Two pliers levers, each about 5 mm thick at the joint, need a pivot that stays fixed in the front one while the rear one swings 42° on it. Measured from the joint's middle plane, the rear lever fills z = -5 to -0.015 mm, with a 10 mm bore and a 90° countersink 13 mm across at its outer face; the front lever fills z = 0.015 to 5 mm, with an 8 mm hole, chamfered 0.2 mm at the joint, that opens into a 90° countersink 2.2 mm deep, outlined as a 12 mm circle with three equally spaced dents, the first toward the nose, each of 2 mm radius and 0.9 mm deep, with corners rounded to 2.5 mm. The pivot carries 5,050 N across its axis and 3 N·m of friction torque, must end flush with both faces, may leave no more than 0.1 mm of play in any direction, runs in oil, and is needed 50,000 times a year.

A rivet headed from 23MnB4 wire suits 50,000 a year. It needs a hard journal and a soft tail, so head, journal and shoulder are induction hardened to 42 HRC and ground, and the tail is left soft for spreading.

The journal is 9.96 mm, which leaves 0.04 mm in the bore. Its pressure is 5,050 / (9.96 × 3.49) = 145 MPa. The round head is smaller by the same 0.04 mm, so it stands 0.02 mm off its seat. With the 0.03 mm between the levers, that makes 0.05 mm of end play.

The step from 9.96 to 8 mm bears on the front lever over about 22 mm² and takes the setting force, so the joint isn't squeezed solid. The tail fills the dented countersink, which stops it turning by shape. At 8 mm it sees 5,050 / 50.3 = 100 MPa in shear. The shape is drawn as set and levelled.

The model, in FreeCAD:

```python
"""Rivet. As set: the shoulder bears on the front half, and the tail fills its lobed countersink."""

from math import acos, atan2, cos, hypot, radians, sin, tan

import FreeCAD as App
import Part
from FreeCAD import Vector

THICK = 10
DISC_PLAY = 0.03  # with the play under the rivet's head, 0.05 of end play
SEAT_D = 12
DENT_R, DENT_DEPTH, LOBE_R = 2, 0.9, 2.5  # three dents keep the rivet still in the front half
SINK_ANGLE, SINK_DEPTH = 90, 2.2  # the lobed seat is a countersink
SINK_D = 13  # the round countersink in the rear half
SHANK_D = 8
BORE_D, RIVET_PLAY = 10, 0.04
FACE_Z, JOINT_Z = THICK / 2, DISC_PLAY / 2


def lobed_outline(z, inset=0):
    """The seat's outline at height z, moved inward by inset."""
    rim, dent, lobe = SEAT_D / 2 - inset, DENT_R + inset, LOBE_R - inset
    dent_x = SEAT_D / 2 - DENT_DEPTH + DENT_R

    # centre of the rounding between a dent and the rim
    to_rim, to_dent = SEAT_D / 2 - LOBE_R, DENT_R + LOBE_R
    rim_angle = acos((to_rim**2 + dent_x**2 - to_dent**2) / (2 * to_rim * dent_x))
    lobe_x, lobe_y = to_rim * cos(rim_angle), to_rim * sin(rim_angle)

    # where the dent's arc ends
    x = dent_x + (lobe_x - dent_x) * dent / to_dent
    y = lobe_y * dent / to_dent
    end_r, end_angle = hypot(x, y), atan2(y, x)

    # middle of the rounding
    middle = (rim_angle + atan2(-lobe_y, dent_x - lobe_x)) / 2
    x = lobe_x + lobe * cos(middle)
    y = lobe_y + lobe * sin(middle)
    lobe_r, lobe_angle = hypot(x, y), atan2(y, x)

    third = radians(120)
    points = []  # the middle and the end of each arc in turn
    for i in range(3):
        for r, angle in (
            (dent_x - dent, 0),
            (end_r, end_angle),
            (lobe_r, lobe_angle),
            (rim, rim_angle),
            (rim, third / 2),
            (rim, third - rim_angle),
            (lobe_r, third - lobe_angle),
            (end_r, third - end_angle),
        ):
            points.append(Vector(r * cos(angle + i * third), r * sin(angle + i * third), z))

    return Part.Wire(
        [Part.Arc(points[i - 1], points[i], points[i + 1]).toShape() for i in range(0, len(points), 2)]
    )


def lobed_sink():
    inset = SINK_DEPTH * tan(radians(SINK_ANGLE / 2))
    wires = [lobed_outline(FACE_Z), lobed_outline(FACE_Z - SINK_DEPTH, inset)]
    return Part.makeLoft(wires, True, True)


def journal_line():
    """Radius and height along the rivet's round head and journal, up to its shoulder."""
    head, journal = (SINK_D - RIVET_PLAY) / 2, (BORE_D - RIVET_PLAY) / 2
    return [(head, -FACE_Z), (journal, (head - journal) / tan(radians(SINK_ANGLE / 2)) - FACE_Z), (journal, JOINT_Z)]


profile = [
    (0, -FACE_Z),
    *journal_line(),
    (SHANK_D / 2, JOINT_Z),
    (SHANK_D / 2, FACE_Z),
    (0, FACE_Z),
    (0, -FACE_Z),
]
section = Part.Face(Part.makePolygon([Vector(r, 0, z) for r, z in profile]))
body = section.revolve(Vector(0, 0, 0), Vector(0, 0, 1), 360)

result = body.fuse(lobed_sink()).removeSplitter()
Part.show(result)
```
